Distances run forward from the front face of the crank's flywheel.

- Draws room air in through a front grille and drives it back over a pump's crank and motor, to carry off an estimated 150 W of losses.
- Shaft: 13.98 mm with one flat 6 mm from the axis. It turns anticlockwise seen from the front, at up to 1,800 rpm.
- The hub bears on the flywheel at 0. A retaining clip, 20 mm across, sits at 12.4 mm.
- Free space: the fixed grille starts at 20.5 mm, and the housing's side walls are 50.3 mm from the axis.
- Room air is at 5 to 40 °C. The pump runs all day.
- One in each pump, 10,000 a year.

Six blades reach 87 mm across, which fills the housing but leaves 6.8 mm to its side walls. Their front edges end at 17.6 mm, 2.9 mm short of the grille. Each blade's leading edge is the forward one, so this rotation pushes air back towards the motor.

The fan is injection moulded in PA6, tough enough for a push fit. The hub disc is 2 mm thick and the blades 1.5 to 2 mm, near enough to cool evenly. At the rim a blade is 30 mm wide and rises 9.6 mm, about 18°. The blades stand 45.5 mm apart there, so they do not overlap, and a plain two-part mould can open along the axis.

The hub is 12 mm long and fills the space between flywheel and clip with 0.4 mm to spare. Its bore is 0.09 mm tight on the shaft, a stretch of 0.65%, which stops rattle. A flat in the bore drives the fan.

The model, in CadQuery:

```python
"""Fan. z points forward along the shaft; z = 0 is the back of the hub disc, 6 mm forward of the flywheel's front face."""

from math import radians, sqrt, tan
import cadquery as cq

NOSE_D = 14
FLAT = 6
WEIGHT_T = 16
CHEEK_T = 1
EYE_W = 12
FAN_X, FAN_D, FAN_H, FAN_HUB, FAN_WALL, BLADES = 29, 88, 12, 36, 2, 6
FAN_BACK = FAN_X - EYE_W / 2 - CHEEK_T - WEIGHT_T  # its hub bears on the flywheel
BLADE_CHORDS = ((15, 15, 0), (19, 17, 0), (28, 23, 8), (FAN_D / 2, 32, 10))  # radius, width, rise


def slope(degrees):
    return tan(radians(degrees))


sections = [
    cq.Wire.makePolygon(
        [
            cq.Vector(r, -wide / 2, 0),
            cq.Vector(r, wide / 2, rise),
            cq.Vector(r, wide / 2, rise + FAN_WALL),
            cq.Vector(r, -wide / 2, FAN_WALL),
        ],
        close=True,
    )
    for r, wide, rise in BLADE_CHORDS
]
blade = cq.Workplane(obj=cq.Solid.makeLoft(sections, True)).intersect(
    cq.Workplane("XY").circle(FAN_D / 2 - 0.5).extrude(1.5 * FAN_H, both=True)
)

bore_r = NOSE_D / 2 - 0.055
flat_x = sqrt(bore_r**2 - FLAT**2)
bore = (
    cq.Workplane("XY")
    .moveTo(-flat_x, FLAT)
    .threePointArc((0, -bore_r), (flat_x, FLAT))
    .close()
    .extrude(FAN_H, both=True)
)

peg_r = (NOSE_D + 2 * FAN_WALL + 1) / 2
fan = (
    cq.Workplane("XZ")
    .polyline(
        [
            (0, -FAN_BACK),
            (peg_r - FAN_BACK * slope(2), -FAN_BACK),
            (peg_r, 0),
            (FAN_HUB / 2, 0),
            (FAN_HUB / 2, FAN_WALL),
            (peg_r - FAN_WALL * slope(2), FAN_WALL),
            (peg_r - FAN_H / 2 * slope(2), FAN_H / 2),
            (0, FAN_H / 2),
        ]
    )
    .close()
    .revolve(360, (0, 0, 0), (0, 1, 0))
)
for i in range(BLADES):
    fan = fan.union(blade.rotate((0, 0, 0), (0, 0, 1), i * 360 / BLADES))

result = fan.cut(bore)
```
